- Carries the tyre of a robot's drive wheel and bolts to a gear reducer that sits partly inside the wheel.
- Datum: the wheel's outer face, on its axis. The finished wheel is 160 mm across and 48 mm wide; the moulded-on polyurethane tyre needs 7 mm of depth.
- The reducer's output face lies 12 mm in. It has a pilot 60 mm across and 3 mm high, and ten M5 threads, 12 mm deep, on a 106 mm circle.
- The circle has 15 equal places. Every third, starting with the first, is an 11 mm passage to the M6 screws that hold the reducer; these must stay reachable with the wheel on.
- The reducer's body, up to 118 mm across, must turn free inside the wheel.
- Load: 1.7 kN on the tread, 64 N·m peak, and shocks from floor steps of up to 5 mm.
- 3,000 a year.

The hub is a cup: a web that bolts to the reducer, and a rim that reaches back over it. At 3,000 a year I forge the cup in C45, then turn and drill it. Turning it from solid would waste the whole inside.

- The cup is 124 mm across inside, 3 mm clear of the reducer all round. The rim is 146 mm across, which leaves 11 mm of steel.
- The web is 12 mm thick. Ten M5 screws sit in 5.5 mm deep counterbores, so their heads stay under the face. Peak torque puts only 64/0.053/10 = 120 N on each.
- Five 11 mm holes continue the passages to the reducer's screws.
- Two grooves, 6 mm wide and 2 deep, hold the tyre sideways. Ten holes, 8 mm across and 3 deep, carry its torque: 64/0.073 = 880 N, or 1.7 MPa on the moulded pegs even if the bond fails.

The part in CadQuery (millimetres):

```python
"""Wheel hub."""

import math
import cadquery as cq

WHEEL_D = 160
WHEEL_W = 48
TYRE_T = 7
RIM_GROOVE, RIM_GROOVE_Z, RIM_HOLE, RIM_HOLES = (6, 2), (-10, -38), (8, 3), 10  # the tyre is moulded into them
WHEEL_RECESS_D = 88
WHEEL_RECESS = 2.5
WHEEL_BOLT_R = 53
WHEEL_HOLES = 15
ACCESS_D = 11
WHEEL_WEB = 12
WHEEL_PILOT = 60
WHEEL_FLANGE_D = 118
CLEAR = {3: 3.4, 4: 4.5, 5: 5.5, 6: 6.6, 8: 9, 10: 11}
COUNTERBORE = {5: 9.5, 6: 11, 8: 14, 10: 17}
LEAD = 0.5  # lead-in chamfer of the recess for the reducer's pilot


def polar(radius, angle):
    return radius * math.cos(math.radians(angle)), radius * math.sin(math.radians(angle))


def circle_of(radius, count, start=0):
    return [polar(radius, start + k * 360 / count) for k in range(count)]


def wheel_holes():
    """The holes of a wheel: every third lets a driver through to the reducer's own screws."""
    holes = circle_of(WHEEL_BOLT_R, WHEEL_HOLES)
    return holes[::3], [at for k, at in enumerate(holes) if k % 3]


def hub_profile():
    """Radius and z; the wheel's outer face is z = 0."""
    rim, inside, pilot, recess = WHEEL_D / 2 - TYRE_T, WHEEL_FLANGE_D / 2 + 3, WHEEL_PILOT / 2, WHEEL_RECESS_D / 2
    face = [(0, -WHEEL_RECESS), (recess - WHEEL_RECESS, -WHEEL_RECESS), (recess, 0), (rim, 0)]
    back = [(inside + 1, -WHEEL_W), (inside, 1 - WHEEL_W), (inside, -WHEEL_WEB), (pilot + LEAD, -WHEEL_WEB), (pilot, LEAD - WHEEL_WEB), (pilot, 3.5 - WHEEL_WEB), (0, 3.5 - WHEEL_WEB)]
    return [*face, (rim, -WHEEL_W), *back]


def tyre_keys():
    """Two grooves hold the tyre sideways, and a row of holes carries its torque."""
    rim, (width, deep), (d, sunk) = WHEEL_D / 2 - TYRE_T, RIM_GROOVE, RIM_HOLE
    grooves = [
        cq.Workplane("XY", origin=(0, 0, z - width / 2)).circle(rim + 1).circle(rim - deep).extrude(width)
        for z in RIM_GROOVE_Z
    ]
    peg = cq.Workplane("YZ", origin=(rim - sunk, 0, -WHEEL_W / 2)).circle(d / 2).extrude(sunk + 1)
    pegs = [peg.rotate((0, 0, 0), (0, 0, 1), k * 360 / RIM_HOLES) for k in range(RIM_HOLES)]
    return [*grooves, *pegs]


access, screws = wheel_holes()
hub = cq.Workplane("XZ").polyline(hub_profile()).close().revolve(360, (0, 0, 0), (0, 1, 0))
for key in tyre_keys():
    hub = hub.cut(key)

result = (
    hub.copyWorkplane(cq.Workplane("XY"))
    .pushPoints(access)
    .hole(ACCESS_D, WHEEL_WEB + 1)
    .copyWorkplane(cq.Workplane("XY"))
    .pushPoints(screws)
    .cboreHole(CLEAR[5], COUNTERBORE[5], 5.5, WHEEL_WEB + 1)
)
```
